Loose needles in a planet gear must stay in its bore, and the gear's ends must not wear the steel carrier beside them. One washer at each end does both jobs.

- Pin through the washer: 11.52 diameter; the washer may turn on it.
- Gear: 18 wide, bore 17.53, tooth roots on 23.8.
- Needles: 17.8 long, filling the bore round the pin.
- Carrier window: 19.3 high, with a flat 25 wide centred on the pin.
- Total end float with both washers: 0.2 to 0.4.
- The gear's end thrusts cancel, so contact is light; it turns at 1,600 rpm, in grease, for 20,000 hours.
- 12,000 a year.

Window and gear differ by 1.3 mm. Two washers 0.5 mm thick leave 0.3 mm of float, in the middle of the allowed range.

The 21 mm outside covers the gear's bore by 1.7 mm all round, so no needle can escape. It stays inside the tooth roots and fits on the 25 mm flat. The 11.7 mm bore is 0.18 mm loose on the pin, which lets the washer turn and spread its wear.

At 12,000 a year a compound die pays. It pierces and blanks in one stroke, keeping bore and rim concentric. The strip is spring steel, already hard, so no heat treatment follows that could warp a thin ring. Tumbling removes the burrs, which would otherwise scrape the gear and use up the float.

CAD program (build123d, mm):

```python
"""Thrust washer."""

from build123d import *

WASHER_BORE, WASHER_D, WASHER_T = 11.7, 21, 0.5
d = WASHER_BORE
outside = WASHER_D
thickness = WASHER_T

with BuildPart() as washer:
    Cylinder(outside / 2, thickness)
    Hole(d / 2)

result = washer.part
```
